Electrical sockets screw into the round hull of an underwater vehicle and need a flat, thick place to do so. This part provides it, once for the tether and once for charging: 60 a year.

- The hull is 6061 tube, 110 mm outside and 104.4 bore, with a 22.2 mm radial hole for the part.
- Nothing may stand into the bore, because trays slide past.
- The socket has a 7/16-20 UNF shank 12 mm long with leads from its end, and a hexagon 19 mm across flats.
- It seals with a 13 × 1.5 O-ring under the hexagon, on a flat face square to the thread.
- Sea water at 1.5 MPa outside, air inside. The hull is welded and heat treated before the sockets go in.

The wall is only 2.8 mm thick and curved, so it offers neither thread nor sealing face. I turn a plain 22 mm plug from 6061 bar and weld it into the hull's hole.

It is 14 mm long, so the 12 mm shank has thread along its whole length and the leads come out freely. The inner end lies 52.2 mm from the hull's axis, level with the bore, so nothing catches a tray. The outer face then stands 11.2 mm above the hull, clear of the weld.

With the edge broken by 0.5 mm, the face is flat out to 21 mm, well beyond the O-ring's 16. Around the thread 5.4 mm of metal remain. The thread is cut after welding, since heat would distort it.

The model, in FreeCAD:

```python
"""Socket boss."""

import FreeCAD as App
import Part
from FreeCAD import Vector

EDGE = 0.3  # broken edges and lead-ins
BOSS_D, BOSS_H = 22, 14
SOCKET_THREAD = 11.11

thread = SOCKET_THREAD

part = Part.makeCylinder(BOSS_D / 2, BOSS_H, Vector(0, 0, -BOSS_H))
for z, size in [(-BOSS_H, EDGE), (0, 0.5)]:
    rim = [e for e in part.Edges if abs(e.CenterOfMass.z - z) < 0.01]
    part = part.makeChamfer(size, rim)

part = part.cut(Part.makeCylinder(thread / 2, BOSS_H + 2, Vector(0, 0, -BOSS_H - 1)))

result = part
Part.show(result)
```
